The hub turns one cylinder rod's stroke into the pull on three links of a gripper. Datum: the rod's axis and the plane of the three link pins.

The pins are 3 mm dowels, fixed in the links, at 22 mm radius and 90, 210 and 330 degrees, square to their radius. Each link's fork is 9.6 mm wide, has its floor 9.6 mm below the pin with 3.5 mm corners, and rocks about 3 degrees. From the pin down, the links lean outward by 11 to 14 degrees. Its cheeks come in to 17 mm radius.

The rod is 10 mm, with two flats 8 mm apart over its last 5 mm and an M5 thread in its end. It lands on a disc, 28 mm across and 3.5 mm thick, whose top is 1.3 mm below the pin plane. One M5 screw from below ties disc to rod; four M3 screws on a 20 mm circle tie disc to hub. The fitter can't get a spanner on the rod.

The rod pulls 247 N and pushes 295 N. A fixed plate comes down to 8.6 mm above the pins. Two M6 screw heads, 10 mm across, stand 2.3 mm out of its underside, at 19.8 mm radius and 135 and 315 degrees. 500 a year.

With no spanner on the rod, the hub has to hold it. A milled socket of 10.15 × 8.15 mm grips the flats over about 3.4 mm while the M5 screw is turned, and a 12 mm bore with a cone leads the rod in.

Three arms 8.8 mm wide leave 0.4 mm each side in the forks. The hub is 9.6 mm thick, which keeps 3.8 mm from the plate above and 1.5 mm from the screw head that overhangs the arm at 330 degrees. The pins only rock, so they run directly in greased 3.05 mm holes: 98 N upright is 101 N along the leaning link, and over 3 × 8.2 mm that is 4 MPa.

The disc's seat, 28.05 mm across and 3.5 mm deep, leaves only the arms standing round it. When the rod pulls, the disc presses on the hub; the M3 screws carry only the push, 74 N each. Where the seat thins the metal to 6.1 mm, an arm sees under 15 MPa.

It is 6061-T6, milled with arms and socket in one set-up. The pin holes follow in an indexing jig.

CAD program (CadQuery, mm):

```python
"""Hub. z is the rod's axis and points up; z = 0 is the underside, 4.8 below the plane of the link pins."""

import cadquery as cq
from math import hypot, radians, tan

PIN_FREE = 3.05  # reamed: the hub pins rock in the hub, greased
PILOT_PLAY = 0.05
LEAD_IN = 0.3
M3 = 3
ARM_ANGLES = (90, 210, 330)
HUB_PIN_R = 22
JOINT_R = 4.8  # the arm's reach past the pin, and half the hub's thickness
HUB_D, HUB_T, HUB_BORE, HUB_ARM_W, HUB_FILLET = 27, 2 * JOINT_R, 12, 8.8, 4.5
HUB_ARM_R = HUB_PIN_R + JOINT_R
DISC_D, DISC_T, DISC_PCD = 28, 3.5, 20
HUB_BORE_DEPTH, HUB_BORE_POINT, ROD_SOCKET_R = 1.5, 118, 2.2  # the bore's cone leads the rod into a socket that centres it and holds its flats
ROD_SOCKET_PLAY = 0.15  # before anodising: the socket takes the bought rod's flats as an 8 mm spanner does (ISO 691)
ROD_D = 10
ROD_FLATS = 8


def swung(body, angle):
    """The body turned about the z axis by angle, in degrees."""
    return body.rotate((0, 0, 0), (0, 0, 1), angle)


def rims(part, diameter):
    """The round edges of that diameter."""
    return part.edges("%CIRCLE").filter(lambda e: abs(2 * e.radius() - diameter) < 1e-4)


def turned(*points):
    """A round piece, from the (radius, z) points of half its section."""
    return cq.Workplane("XZ").polyline(points).close().revolve(360, (0, 0, 0), (0, 1, 0))


def hub_blank():
    # The cylinder's seam lies inside the first arm
    blank = swung(cq.Workplane("XY").circle(HUB_D / 2).extrude(HUB_T), ARM_ANGLES[0])
    arm = cq.Workplane("XY").box(HUB_ARM_R, HUB_ARM_W, HUB_T, centered=(False, True, False))
    for a in ARM_ANGLES:
        blank = blank.union(swung(arm, a))
    # The corners between the arms and the round body
    return (
        blank.edges("|Z")
        .filter(lambda e: hypot(e.Center().x, e.Center().y) < HUB_D / 2 + 1)
        .fillet(HUB_FILLET)
    )


def rod_socket():
    return (
        cq.Workplane("XY")
        .rect(ROD_D + ROD_SOCKET_PLAY, ROD_FLATS + ROD_SOCKET_PLAY)
        .extrude(HUB_T)
        .edges("|Z")
        .fillet(ROD_SOCKET_R)
    )


rim = HUB_T - HUB_BORE_DEPTH
bore = turned(
    (0, rim - HUB_BORE / 2 / tan(radians(HUB_BORE_POINT / 2))),
    (HUB_BORE / 2, rim),
    (HUB_BORE / 2, HUB_T),
    (0, HUB_T),
)
hub = hub_blank().cut(bore).cut(rod_socket())
hub = hub.faces(">Z").edges().chamfer(LEAD_IN)

# The seat of the disc leaves only the three arms standing
seat_r = (DISC_D + PILOT_PLAY) / 2
hub = hub.cut(turned((0, 0), (seat_r + LEAD_IN, 0), (seat_r, LEAD_IN), (seat_r, DISC_T), (0, DISC_T)))

disc_holes = cq.Workplane("XY").polarArray(DISC_PCD / 2, 45, 360, 4).circle(M3 / 2).extrude(HUB_T)
hub = hub.cut(disc_holes)

pin = (
    cq.Workplane("XZ", origin=(HUB_PIN_R, 0, HUB_T / 2))
    .circle(PIN_FREE / 2)
    .extrude(HUB_ARM_W / 2 + 1, both=True)
)
for a in ARM_ANGLES:
    hub = hub.cut(swung(pin, a))
hub = rims(hub, PIN_FREE).chamfer(LEAD_IN)

result = hub
```
